This wall closes the left side of a valve's drive and holds two magnetic position switches. From the middle of its lower edge:

- Cylinder inside: M6 threads at ±31.5 mm, 198 and 276 up.
- Floor plate below: M3 screws at ±30, reaching 6 mm in. The base plate is 286 up; the housing is 104 deep.
- Switches inside: M3 × 10 screws 9 and 23 mm forward, 13 and 113 up, through a 3 mm ear into a 3 mm nut strip. They must shift 2.5 mm up or down, set from outside.
- Connector box outside: M3 screws 17 mm back, 52.5 and 101.5 up.
- Leads: a grommet for a 20 mm hole in a 3 mm panel, 6 back, 69 up; M4 clips 3.5 forward, 37.5 and 88.5 up.

No screw head may stand out on the outer face. The magnet passes 9 mm inside the wall. 500 a year, 60 °C.

Setting the switches from outside shapes most of this plate. Each switch screw has an upright slot with 5 mm of travel, 3.4 mm wide for the shank. On the outer face it widens to 6.5 mm, 2.5 mm deep, which sinks the head. The 3.5 mm left, with the ear and nut strip, makes 9.5 mm, right for a 10 mm screw.

The plate is 6 mm thick. That gives the M3 threads in its lower edge 1.5 mm of metal on each side, and takes the 3.5 mm countersinks of the M6 screws. The grommet wants a 3 mm panel, so a 28 mm seat is milled 3 mm deep from inside around its hole.

Aluminium also suits the switches: a steel wall right behind them would draw the magnet's field away.

The outline is flat, so 6061-T6 sheet is laser cut with no tooling. Slots and grommet seat are then milled, the holes drilled, countersunk and tapped in a jig, and the plate tumbled and anodised.

The part in build123d (millimetres):

```python
"""Left plate. The origin is 16 mm below the middle of its lower edge; the outer face looks to -X, the front to -Y."""

from build123d import *

PITCH = {3: 0.5, 4: 0.7, 5: 0.8, 6: 1, 8: 1.25, 10: 1.5, 12: 1.25}
TAP_DEPTH = {3: 7, 5: 10, 6: 16, 8: 16, 10: 19, 12: 21}
CLEARANCE = {3: 3.4, 5: 5.5, 6: 6.6, 8: 9, 10: 11}
COUNTERBORE = {3: 6.5, 6: 11, 8: 14, 10: 17.5}
COUNTERSINK = 13.6
BOX_H = 302
SIDE_T = 6
BOTTOM_T = 16
BOX_D = 104
EDGE_SCREWS = [(0, -30), (0, 30)]
LIFT, CLAMP = 66, 18
STROKE = LIFT + CLAMP
RAIL_SCREWS = [(y, z) for y in (-31.5, 31.5) for z in (-10, -88)]  # from the base plate
SIDE_SCREWS = [(y, BOX_H + z) for y, z in RAIL_SCREWS]
YOKE_Z = 49
CASE_Z = 93
CASE_Y = 17
CASE_SCREWS, WIRE_Y, WIRE_Z = [(0, -24.5), (0, 24.5)], 6, 85
WIRE_HOLE, GROMMET_T, GROMMET_SEAT = 20, 3, 28
CLIP_ZS = (53.5, 104.5)
CLIP_EAR = 9.5
CLIP_SCREWS = [(WIRE_Y - CLIP_EAR, z) for z in CLIP_ZS]
CASE_HOLES = [(CASE_Y + y, CASE_Z + z) for y, z in CASE_SCREWS]
REED_HOLES = [(-7, 7), (7, 7)]
MAGNET_AT = (-8, -19)
REED_Y, REED_BEYOND = MAGNET_AT[0] - 8, 8  # the pole nears one end of a reed, which closes 2 mm before the stop
REED_ZS = [YOKE_Z + MAGNET_AT[1] + z for z in (-REED_BEYOND, STROKE + REED_BEYOND)]
REED_SCREWS = [(REED_Y + y, at + z) for at in REED_ZS for y, z in REED_HOLES]
REED_TRAVEL = 5
REED_SUNK = 2.5
DOWN = (Align.CENTER, Align.CENTER, Align.MAX)


def on(plane, level, points, side=1):
    """Places on a face parallel to plane, with z out of the metal: along the plane's normal, or against it."""
    return [plane.offset(level).location * Pos(u, v) * Rot(90 - 90 * side, 0, 0) for u, v in points]


def sink(places, d, depth):
    with Locations(*places):
        Cylinder(d / 2, depth, align=DOWN, mode=Mode.SUBTRACT)


def tap(places, size, depth=0):
    depth = depth or TAP_DEPTH[size]
    sink(places, size, depth)
    sink(places, size - PITCH[size], depth + 3 * PITCH[size])


def side_plate(side):
    with BuildPart(mode=Mode.PRIVATE) as plate:
        with Locations((0, 0, BOX_H)):
            Box(SIDE_T, BOX_D, BOX_H - BOTTOM_T, align=DOWN)
        with Locations(*on(Plane.YZ, side * SIDE_T / 2, SIDE_SCREWS, side)):
            CounterSinkHole(CLEARANCE[6] / 2, COUNTERSINK / 2, counter_sink_angle=90)
        tap(on(Plane.XY, BOTTOM_T, EDGE_SCREWS, -1), 3)
    return plate.part


with BuildPart() as plate:
    add(side_plate(-1))
    for width, depth in ((CLEARANCE[3], SIDE_T), (COUNTERBORE[3], REED_SUNK)):
        with BuildSketch(Plane.YZ.offset(-SIDE_T / 2)):
            with Locations(*REED_SCREWS):
                SlotCenterToCenter(REED_TRAVEL, width, rotation=90)
        extrude(amount=depth, mode=Mode.SUBTRACT)
    sink(on(Plane.YZ, SIDE_T / 2, CLIP_SCREWS), 4, SIDE_T)
    sink(on(Plane.YZ, SIDE_T / 2, CASE_HOLES), CLEARANCE[3], SIDE_T)
    sink(on(Plane.YZ, SIDE_T / 2, [(WIRE_Y, WIRE_Z)]), WIRE_HOLE, SIDE_T)
    sink(on(Plane.YZ, SIDE_T / 2, [(WIRE_Y, WIRE_Z)]), GROMMET_SEAT, SIDE_T - GROMMET_T)

result = plate.part
```
